Underneath a robot vacuum cleaner hangs a washable wiping cloth. This part holds the cloth's front edge to the plastic base. Millimetres from the middle of its seat, y forward.

- Seat in the base: flat and smooth ABS, 108.8 x 23.8, sunk 0.3, facing down, 9.3 above the floor.
- Two locating pips in the seat: 2.5 diameter at the root, 0.9 high, at (±49.5, 7).
- Cloth: soft pile, 112 wide. Its top must hang about 8.3 above the floor, clear of the pips.
- The cloth drags with about 0.1 N, but is peeled off by hand for washing, many times over.
- No tools for the owner. The strip itself stays on for the robot's life.
- 200,000 a year.

Peeling, not dragging, is the real load, so the strip is glued over its whole area. It measures 108 x 23 mm and fills the seat with 0.4 mm to spare all round. That gives about 2,470 mm² of adhesive.

Nylon hook tape grips the cloth's pile directly, so the cloth needs no fastener of its own. At 1.5 mm thick, the tape's hooks end 7.8 mm above the floor. They sink 0.5 mm into the pile, which puts the cloth's top at 8.3 mm.

Two 3 mm holes drop over the pips and place the strip before the glue touches. Both lie toward the front, so it fits only one way round. Corners of 1 mm radius are less likely to lift than sharp ones.

A steel-rule die cuts outline and holes from self-adhesive tape in one stroke.

The part in OpenSCAD (millimetres):

```openscad
// Hook strip, about its middle, y forward. The hooks end at z = 0; the glued face, z = 1.5, lies on the seat.

$fn = 96;

HOOK_L = 108;
HOOK_W = 23;
HOOK_T = 1.5;
HOOK_PIPS = [for (side = [-1, 1]) [side * (HOOK_L / 2 - 4.5), HOOK_W / 2 - 4.5]];
PIP_HOLE_D = 3;
SOFT_CORNER = 1;

// Round holes: d across, right through the outline.
module holes(spots, d) {
    for (spot = spots)
        translate(spot)
            circle(d = d);
}

linear_extrude(HOOK_T)
    difference() {
        offset(r = SOFT_CORNER)
            offset(delta = -SOFT_CORNER)
                square([HOOK_L, HOOK_W], center = true);
        holes(HOOK_PIPS, PIP_HOLE_D);
    }
```
